A robot's carriage runs on a floor track. Along one side, a 6 m guide rail needs a true bed on top of a welded steel beam. Three of these beds lie end to end under the rail, so we need 900 a year.

- Beam: box section, 140 mm wide, 6 m long. Its corners are rounded to 16 mm, so the top is flat for 108 mm. Its centre line is the datum.
- Rail: 34 mm wide, centred 10 mm inboard of the datum. M8×30 screws at 80 mm pitch hold it, also across the joints. Their heads bear 17 mm above the rail's underside.
- A switch flag, 30 mm wide, stands on the bed with its centre 55 mm outboard.
- Each runner block presses with up to 20 kN and can lift with 10 kN.
- The welded frame will be out of true; the rail must not follow it.

The bed has to be true after welding, so it must have metal to spare. I saw it from S235 flat bar, 2,000 × 150 × 30 mm, weld it to the beam, and then mill the whole row to 25 mm on the finished frame. S235 welds easily, and the rail brings its own hard running faces.

At 150 mm the bar overhangs the beam by 5 mm on each side. The weld fills the groove under this edge, between the bar's underside and the beam's rounded corner. The flag's outer edge, 70 mm out, still stands on it.

The 25 threads are M8, tapped right through. The screws reach 13 mm into them, 1.6 diameters, and the 12 mm below them leaves room for chips. The first and last hole lie 40 mm from the ends, so the 80 mm pitch carries on over each joint. The holes are made after milling too, in the same setting, so that they lie in a true line whatever the welding has done to the frame.

CAD program (CadQuery, mm):

```python
"""Rail seat."""

import cadquery as cq

TRACK_LENGTH = 6000
SEAT_X = 465
RAIL_X = 455
SEAT = (TRACK_LENGTH / 3, 150, 25)  # welded on raw; both sides of the finished frame are then milled and drilled in one setting
RAIL_PITCH = 80
RAIL_SCREW_COUNT, RAIL_SCREW_M = 25, 8

strip = (
    cq.Workplane("XY")
    .box(*SEAT, centered=(True, True, False))
    .faces(">Z")
    .workplane(origin=(0, RAIL_X - SEAT_X, 0))
    .rarray(RAIL_PITCH, 1, RAIL_SCREW_COUNT, 1)
    .hole(RAIL_SCREW_M)
)

result = strip
```
